- Carries a 120 × 120 × 5 mm agarose gel from pouring (60 °C) through the run to a 302 nm viewing table. Current flows through the gel along x.
- Datum: centre of the tank's platform, z up; mm.
- Tank side walls: inner faces 124.8 apart at z 0, leaning out 1.5°; tops at z 18; outer faces at y ±65.9 there. Stops at x ±60.6, beside the walls.
- Closed lid: underside z 22, skirt inside at y ±67.1.
- Buffer level: z 13.
- Two combs, 1.5 thick, span the gel and rest 7 above its underside. Each row needs 35 of run towards +x.
- Gloved fingers lift it out from over the side walls; the gel weighs 0.7 N.
- Washed in mild detergent. 3,000 a year.

Viewing at 302 nm rules out polycarbonate, so I use a UV-transmitting acrylic. It is injection moulded with a 2 mm floor and walls.

The section is a channel with open ends, which let the current through; they are closed off only for pouring. It is 124 mm wide at the foot, 0.4 mm clear of each tank wall. The sides lean out 0.5° to leave the mould, and stand 15 mm high, above the buffer.

A grip tab in the middle of each side rises to 21.5 mm, just under the lid. Its lip passes 1.5 mm over the tank wall and ends at y 66.5. That is only 0.6 mm beyond the wall, because the lid's skirt is close, so the grip needs a trial.

The comb slots are 2 mm wide and 6 mm deep, at x −50 and 18. Equal runs would put the second slot at x 5, inside the tab. The runs are about 66 and 41 mm.

CAD program (FreeCAD, mm):

```python
"""Gel tray."""

from math import radians, tan

import FreeCAD as App
import Part
from FreeCAD import Vector

WALL = 3
DRAFT = 1.5
CORE_DRAFT = 0.5
SLOPE, CORE_SLOPE = tan(radians(DRAFT)), tan(radians(CORE_DRAFT))
LID_W = 141
GEL, TRAY_WALL, TRAY_FLOOR, TRAY_H = 120, 2, 2, 15
TAB_L, TAB_H, COMB_W, COMB_DEPTH, COMB_X = 24, 21.5, 2, 6, (-50, 18)
LIP_Y = 66.5  # the tabs' lips reach out over the tank's lowered side walls


def prism(points, travel):
    """A polygon extruded half of the travel to each side of its plane."""
    face = Part.Face(Part.makePolygon(points + points[:1]))
    return face.extrude(travel).translated(travel * -0.5)


def side_trapezoid(width, height):
    """A drafted upright block, symmetric about x = 0, across the whole tray."""
    foot, top = width / 2, width / 2 - height * CORE_SLOPE
    points = [Vector(-foot, 0, 0), Vector(foot, 0, 0), Vector(top, 0, height), Vector(-top, 0, height)]
    return prism(points, Vector(0, 2 * LID_W, 0))


def tray_outside(length):
    """The tray's outer section: side walls that lean outward, with the lips on top."""
    foot, lip_z = GEL / 2 + TRAY_WALL, TAB_H - TRAY_WALL
    side = [(foot, 0), (foot + lip_z * CORE_SLOPE, lip_z), (LIP_Y, lip_z), (LIP_Y - TRAY_WALL * SLOPE, TAB_H)]
    section = side + [(-y, z) for y, z in reversed(side)]
    outside = prism([Vector(0, y, z) for y, z in section], Vector(length, 0, 0))
    corners = [
        e for e in outside.Edges
        if abs(e.CenterOfMass.z - TAB_H) < 1e-3 and abs(e.CenterOfMass.x) < 1e-3 and abs(e.CenterOfMass.y) > foot
    ]
    return outside.makeFillet(1, corners)


outside = tray_outside(2 * GEL)

# Side walls with a lipped grip tab each
side = side_trapezoid(GEL, TRAY_H)
corners = [
    e for e in side.Edges
    if abs(e.CenterOfMass.z - TRAY_H) < 1e-3 and abs(e.CenterOfMass.y) < 1e-3 and abs(e.CenterOfMass.x) > GEL / 4
]
side = side.makeFillet(WALL, corners)
side = side.fuse(side_trapezoid(TAB_L, 2 * TAB_H)).removeSplitter()
tray = outside.common(side)

foot, top = GEL / 2, GEL / 2 + TAB_H * CORE_SLOPE
cavity = prism(
    [
        Vector(0, -foot, TRAY_FLOOR),
        Vector(0, foot, TRAY_FLOOR),
        Vector(0, top, TRAY_FLOOR + TAB_H),
        Vector(0, -top, TRAY_FLOOR + TAB_H),
    ],
    Vector(2 * GEL, 0, 0),
)
tray = tray.cut(cavity).removeSplitter()
floor_edges = [
    e for e in tray.Edges
    if abs(e.CenterOfMass.z - TRAY_FLOOR) < 1e-3 and abs(abs(e.CenterOfMass.y) - GEL / 2) < 1e-3
]
tray = tray.makeFillet(0.8, floor_edges)

# Comb slots
top = COMB_W / 2
foot = top - COMB_DEPTH * tan(radians(1))
for x in COMB_X:
    slot = prism(
        [
            Vector(x - foot, 0, TRAY_H - COMB_DEPTH),
            Vector(x + foot, 0, TRAY_H - COMB_DEPTH),
            Vector(x + top, 0, TRAY_H),
            Vector(x - top, 0, TRAY_H),
        ],
        Vector(0, LID_W, 0),
    )
    tray = tray.cut(slot)

result = tray.removeSplitter()
Part.show(result)
```
